- Keeps a telescope's front lens, 52 mm across and 55 g, in its moulded ABS cell.
- Datum: the shoulder that the lens rests on. The cell's bore is 28.5 mm in radius there and opens toward the front by 0.6 degrees a side. Its mouth is 26 mm ahead.
- The front glass, measured on a circle of 50 mm diameter, lies 8.4 mm ahead of the shoulder. Ribs that centre the lens end 7 mm ahead of it.
- A clear opening of 50 mm must remain, and no light should be cut off further forward.
- The lens must not rattle or be strained, from -10 to +40 °C.
- It is fitted once and never taken out.
- 60,000 a year.

The lens is never removed, so the ring needs no thread. It is pushed down on a soft washer over the glass and cemented, and a plain two-part mould makes it. ABS matches the cell, so the two move together with temperature and the cement bonds both alike.

The glass does not move with them. ABS grows by about 80 millionths per degree more than glass. Over the 8.4 mm from shoulder to glass front, a hard lip cemented in contact at 20 °C therefore stands 0.013 mm clear at +40 °C, where the lens can rattle, and squeezes the lens by 0.02 mm at -10 °C. So a washer of soft silicone rubber, 40 Shore A, lies between glass and lip. It is 0.5 mm thick, 50.5 mm inside and 57 mm outside, so that the bore, 57.2 mm wide there, keeps it out of the clear opening, and it is squeezed by 0.1 mm while the cement sets. The squeeze is then 0.1 - 0.013 = 0.087 mm at +40 °C and 0.1 + 0.02 = 0.12 mm at -10 °C. The lens is always held, and only by soft rubber, with a few tens of newtons spread round its rim.

The foot has an opening of 50 mm, whose edge stands about 0.4 mm ahead of the glass at the rim of the clear aperture. The lip there is 1.6 mm thick and bevelled, so it widens away from the lens. Above it the inside opens to 27 mm radius, out of the light's way.

The outside follows the cell's taper with a gap of 0.12 mm for cement. Six millimetres of height give about 2π × 28.5 × 6 = 1,070 mm² of bond, ample for 55 g and the washer's push. The height does not keep the ring square as it goes down, since it can lean about 3 degrees in its gap; a flat tool must press it until the washer bears all round, go 0.1 mm further and stay there while the cement sets. The wall is about 1.4 mm, close to the lip's thickness, so the ring cools evenly and stays round.

CAD program (FreeCAD, mm):

```python
"""Retaining ring. Pushed down on a soft washer over the objective and cemented there.

z runs forward from the ring's foot, which is drawn 8.8 mm ahead of the shoulder that the lens rests on.
LENS_Z and RETAINER_Z are the places of shoulder and foot from the cell's rear end.
"""

from math import radians, tan
import FreeCAD as App
import Part
from FreeCAD import Vector

DRAFT = 0.6
SLOPE = tan(radians(DRAFT))
LENS_Z = 12
APERTURE = 50
RETAINER_Z = 20.8  # leaves 0.4 ahead of the glass for the washer, 0.5 thick and squeezed by 0.1


def turned(*profile):
    """The outline of (radius, height) points, revolved about the Z axis."""
    points = [Vector(radius, 0, height) for radius, height in profile]
    face = Part.Face(Part.makePolygon(points + points[:1]))
    return face.revolve(Vector(0, 0, 0), Vector(0, 0, 1), 360)


CELL_BORE_R, RETAINER_L = 28.5, 6

r = CELL_BORE_R + SLOPE * (RETAINER_Z - LENS_Z) - 0.12

result = turned(
    (APERTURE / 2, 0),
    (r, 0),
    (r + SLOPE * RETAINER_L, RETAINER_L),
    (27.1, RETAINER_L),
    (27, 1.6),
    (APERTURE / 2 + 0.5, 1.6),
)
Part.show(result)
```
